- Closes an oil-filled wheel gearbox and hangs it from a slewing bearing. Datum: joint face z = 0, steering axis.
- Housing below, reaching x = 130: M8 threads at (96, ±63), (31, ±70), (-30, ±66), (-78, 0); 8 mm dowels at (0, ±70). A 2 mm O-ring in its top face seals the oil in, 62.5 mm all round the line from (0, 0) to (64, 0). A hub, nut and shaft end, up to 40 mm across, rise to z = 14.8 at (64, 0).
- Ring gear from z = 9.5 to 24, bearing outer ring above; both have a 196 mm bore. Twelve M6 screws on a 218 mm circle, every 30° from 15° off +x: the two at ±15° stand over the oil and end in the gear, the other ten in the lid's threads; 6 mm dowel at (-109, 0).
- Bearing inner ring, 148 mm bore, starts at z = 30.
- Central 28 mm motor shaft with a 47 x 7 lip seal.
- Carrier's stop: radius 41 to 67, 50° each side of +x, down to z = 36.5; carrier face at z = 48. Contact at ±95° of steering.
- M10 x 1 breather.
- 11.8 kN lift; 900 N m at the stop. 400 a year.

Bosses, a hump and a stop on one plate suit a sand casting; milled from solid, most of the block would be chips. Ductile iron takes the stop's blow.

The plate is 9.5 mm thick. A spigot of 195.9 mm rises to z = 29, so it centres the gear and 5 mm of the bearing's outer ring, yet stays 1 mm below the inner ring. The M8 screws are countersunk, as two of them lie under the gear.

The hump leaves a 44 mm room, 16 deep, over the nut, under 6 mm of iron. The centre boss, 24 high, holds the seal.

The stop lug spans 35° each side of -x and reaches z = 45.5, a 9 mm overlap. 900 N m at 53 mm radius is 17 kN; with a 32 mm lever on a foot about 37 x 61 mm it bends at some 24 MPa.

One dowel hole is round and the other a slot, so small pitch errors do not jam the lid.

The part in CadQuery (millimetres):

```python
"""Gearbox lid."""

from math import cos, radians, sin, tan
import cadquery as cq


def polar(radius, angle):
    return radius * cos(radians(angle)), radius * sin(radians(angle))


def circle_of(count, radius, first=0):
    return [polar(radius, first + k * 360 / count) for k in range(count)]


def both_sides(*points):
    return [(x, side * y) for x, y in points for side in ((1, -1) if y else (1,))]


CLEAR = {3: 3.4, 4: 4.5, 5: 5.5, 6: 6.6, 8: 9, 14: 15}
SUNK_HEAD = {4: (8.96, 2.5), 8: (17.92, 5)}  # ISO 10642: head, key
COUNTERSINK = {size: head + 0.4 for size, (head, _) in SUNK_HEAD.items()}
SLIP = 0.04
WIDE_SLIP = 0.12
DOWEL_PRESS = 0.02
LEAD = 0.5
DRAFT = 1
LAY_X = 64  # steering axis to the axis of the hub and nut
CASE_R = 84
HEAD_R = 130
LID_SCREWS, LID_DOWELS = both_sides((96, 63), (31, 70), (-30, 66), (-78, 0)), both_sides((0, 70))  # M8; 8 mm
DOWEL_SLOT = (9, 8 + SLIP)  # length, width: one dowel places the lid, the other only turns it true, in a slot that points at the first
LID_T = 9.5
LID_R = 117
LID_PILOT = 196
LID_PILOT_H = 29
LID_BOSS_D = 60
LID_BOSS_H = 24
INPUT_SEAL = (28, 47, 7)
INPUT_HOLE = 32
NUT_ROOM = (44, 16)
NUT_BOSS_W, NUT_BOSS_H = 56, 22
BREATHER_AT = (-12, 46)  # M10 x 1
LID_STOP_R = (28, 65)
LID_STOP_ANGLE = 35
LID_STOP_H = 45.5
RING_SCREWS, RING_DOWEL = circle_of(12, 109, -15), (-109, 0)  # M6; 6 mm
LONG_RING_SCREWS = RING_SCREWS[2:]


def turned(points, foot):
    """A turned piece from its half section, with a 3 mm round at its foot."""
    section = (
        cq.Sketch()
        .polygon(points + points[:1])
        .vertices(cq.selectors.NearestToPointSelector((*foot, 0)))
        .fillet(3)
    )
    return cq.Workplane("XZ").placeSketch(section).revolve(360, (0, 0, 0), (0, 1, 0))


def seat(d, depth, z, lead=LEAD):
    """A flat-bottomed bore with a lead-in, downward from z."""
    r = d / 2
    return (
        cq.Workplane("XZ", origin=(0, 0, z))
        .polyline([(0, 1), (r + lead, 1), (r + lead, 0), (r, -lead), (r, -depth), (0, -depth)])
        .close()
        .revolve(360, (0, 0, 0), (0, 1, 0))
    )


def cast_lug(plan, height, floor_r):
    """A drafted lug with a fillet round its foot, on a thin round floor under the lid's face."""
    face = cq.Workplane("XY", origin=(0, 0, LID_T))
    return (
        face.circle(floor_r)
        .extrude(-1)
        .union(face.placeSketch(plan).extrude(height, taper=DRAFT))
        .faces("+Z")
        .faces("<Z")
        .edges()
        .filter(lambda edge: edge.Length() < 4 * floor_r)  # all but the rim of the floor
        .fillet(3)
    )


def lid_plate():
    """The round plate and its wider front, with drafted walls."""
    lean = LID_T * tan(radians(DRAFT))
    front = (
        cq.Workplane("YZ")
        .polyline([(-CASE_R, 0), (CASE_R, 0), (CASE_R - lean, LID_T), (lean - CASE_R, LID_T)])
        .close()
        .extrude(HEAD_R + 1)
    )
    head = cq.Workplane("XY").circle(HEAD_R).extrude(LID_T, taper=DRAFT).intersect(front)
    return cq.Workplane("XY").circle(LID_R).extrude(LID_T, taper=DRAFT).union(head)


def lid_spigot():
    outer = (LID_PILOT - WIDE_SLIP) / 2
    inner = LID_PILOT / 2 - 11
    foot = (LID_PILOT / 2 - 7, LID_T)
    return turned(
        [
            (inner, LID_T - 1),
            (outer, LID_T - 1),
            (outer, LID_PILOT_H - LEAD),
            (outer - LEAD, LID_PILOT_H),
            (LID_PILOT / 2 - 6.5, LID_PILOT_H),
            foot,
            (inner, LID_T),
        ],
        foot,
    )


def boss(d, height):
    """A cast boss on the lid."""
    r = d / 2
    foot = (r + (height - LID_T) * tan(radians(1.5 * DRAFT)), LID_T)
    return turned([(0, LID_T - 1), (r + 5, LID_T - 1), (r + 5, LID_T), foot, (r, height), (0, height)], foot)


def lid_lugs():
    """The hump over the helical gear's nut, from the seal's boss to the spigot, and the steering stop."""
    length = LID_PILOT / 2 + 5
    hump = (
        cq.Sketch()
        .push([(length / 2, 0)])
        .rect(length, NUT_BOSS_W)
        .reset()
        .vertices("<X")
        .fillet(10)
        .reset()
        .vertices(">X")
        .fillet(3)
        .reset()
    )
    inner, outer = LID_STOP_R
    first, last = 180 - LID_STOP_ANGLE, 180 + LID_STOP_ANGLE
    stop = (
        cq.Sketch()
        .arc(polar(outer, first), (-outer, 0), polar(outer, last))
        .segment(polar(outer, last), polar(inner, last))
        .arc(polar(inner, last), (-inner, 0), polar(inner, first))
        .segment(polar(inner, first), polar(outer, first))
        .assemble()
        .vertices()
        .fillet(2)
        .reset()
    )
    return (
        cast_lug(hump, NUT_BOSS_H - LID_T, LID_R)
        .union(cast_lug(stop, LID_STOP_H - LID_T, LID_R - 1))
        .intersect(cq.Workplane("XY").cylinder(2 * LID_STOP_H + 2, LID_PILOT / 2 - 3))
    )


lid = (
    lid_plate()
    .union(lid_spigot())
    .union(boss(LID_BOSS_D, LID_BOSS_H))
    .union(lid_lugs())
    .cut(seat(INPUT_SEAL[1], INPUT_SEAL[2], LID_BOSS_H))
    .copyWorkplane(cq.Workplane("XY", origin=(0, 0, LID_BOSS_H)))
    .pushPoints([(0, 0)])
    .hole(INPUT_HOLE)
)

top = cq.Workplane("XY", origin=(0, 0, LID_T))
lid = (
    lid.copyWorkplane(top)
    .pushPoints(LID_SCREWS)
    .cskHole(CLEAR[8], COUNTERSINK[8], 90)
    .copyWorkplane(top)
    .pushPoints(LONG_RING_SCREWS)
    .hole(6)
    .copyWorkplane(top)
    .pushPoints([RING_DOWEL])
    .hole(6 - DOWEL_PRESS)
    .copyWorkplane(top)
    .pushPoints([LID_DOWELS[0]])
    .hole(8)
    .copyWorkplane(top)
    .pushPoints([BREATHER_AT])
    .hole(10)
)

lid = lid.cut(cq.Workplane("XY").pushPoints([LID_DOWELS[1]]).slot2D(*DOWEL_SLOT, 90).extrude(LID_T))

# room for the helical gear's hub and nut
lid = lid.cut(cq.Workplane("XY", origin=(LAY_X, 0, 0)).cylinder(2 * NUT_ROOM[1], NUT_ROOM[0] / 2))

result = lid
```
